A tow carriage turns on an upright pin at the end of a drawbar. A plate under the pin turns with the carriage and must hold it straight until it is pushed aside on purpose. Origin: the pin's axis; x rearward, left is -y; mm.

- The pin is held by a central M8 screw and passes about 300 N sideways.
- Two M6 screws with 14 mm spacers stand on the plate at (-40.7, ±48.9). The drawbar is 50 wide, and its sides stop against these spacers at 20 degrees.
- A hardened roller, 13 diameter and 9 wide, hangs on a sprung lever from the drawbar. It presses toward the pin with 96 N. Straight ahead, its centre is at radius 80, 13 degrees to the left of forward.
- Hold at least 8 N m; beyond 8 degrees turn freely, up to 20 each way.
- The train pulls the carriage straight again, and the roller must then catch by itself, for years, without grease. 40 a year.

The plate's front edge can itself be the cam: a notch for straight ahead, and an arc of 78 radius about the pin where the roller exerts no turning force.

The notch's flanks lean 35 degrees from its centre line. Pushing the roller out takes 96 / tan 35° x 0.08 m = 11 N m. The lips are rounded by 3 mm and lie about 6 degrees from the middle, so beyond that the carriage is free. On its way back the roller drops in again.

The edge's hardness decides the material. On a flank the roller bears with about 168 N on 4 mm of width, near 490 MPa of contact pressure. On its way out it bears as hard on the lip's 3 mm radius, and there the pressure is near 870 MPa. Mild steel would dent, so I take 450 HB wear plate. It laser cuts like other sheet, and the piece needs no threads.

The pin's 300 N on the M8 hole is only 9 MPa. A zinc flake coating protects the plate without embrittling it.

The model, in CadQuery:

```python
"""Keeper plate. Its front edge is the detent's cam."""

import math
import cadquery as cq

SIDES = (-1, 1)  # left, right
CLEAR = {3: 3.4, 4: 4.5, 5: 5.5, 6: 6.6, 8: 9, 10: 10.5}  # clearance holes by thread
BAR_W = 50
DETENT_R = 80
DETENT_SKEW = 13
CAM_R = 78
NOTCH_HALF_ANGLE = 35
ROLLER_D = 13
CAR_SWING = 20  # to each side
CAR_T = 4
KEEPER_REACH = 55
KEEPER_SPACER_D = 14


def stop_place(reach, radius, swing):
    """Where a round stop stands that the drawbar's side meets, at that reach from its pin, after that swing."""
    off, turn = BAR_W / 2 + radius, math.radians(swing)
    return round(reach * math.cos(turn) - off * math.sin(turn), 1), round(reach * math.sin(turn) + off * math.cos(turn), 1)


def both(points):
    """The points and their mirror images across the middle."""
    return [(x, s * y) for s in SIDES for x, y in points]


KEEPER_SCREWS = [(-x, y) for x, y in both([stop_place(KEEPER_REACH, KEEPER_SPACER_D / 2, CAR_SWING)])]

(x, y), half = KEEPER_SCREWS[1], math.radians(NOTCH_HALF_ANGLE)
root = DETENT_R - ROLLER_D / 2 / math.sin(half)  # where the notch's flanks meet

plate = (
    cq.Workplane("XY")
    .polyline([
        (-2 * CAM_R, y + 11), (x + 11, y + 11), (18, 16),
        (18, -16), (x + 11, -y - 11), (-2 * CAM_R, -y - 11),
    ])
    .close()
    .extrude(CAR_T)
)
plate = plate.edges("|Z").filter(lambda e: math.isclose(e.Center().x, x + 11, abs_tol=1e-4)).fillet(9)
plate = plate.edges("|Z and >X").fillet(14)

notch = (
    cq.Workplane("XY")
    .polyline([
        (-root, 0),
        (-root - CAM_R, CAM_R * math.tan(half)),
        (-root - CAM_R, -CAM_R * math.tan(half)),
    ])
    .close()
    .extrude(CAR_T)
    .edges("|Z and >X")
    .fillet(2)
    .rotate((0, 0, 0), (0, 0, 1), DETENT_SKEW)
)

keeper = (
    plate
    .intersect(cq.Workplane("XY").circle(CAM_R).extrude(CAR_T))
    .cut(notch)
    .edges("|Z")
    .filter(lambda e: math.isclose(math.hypot(e.Center().x, e.Center().y), CAM_R, abs_tol=1e-4))
    .fillet(3)
)
keeper = keeper.faces(">Z").workplane(origin=(0, 0, 0)).hole(CLEAR[8])
keeper = keeper.faces(">Z").workplane(origin=(0, 0, 0)).pushPoints(KEEPER_SCREWS).hole(CLEAR[6])

result = keeper
```
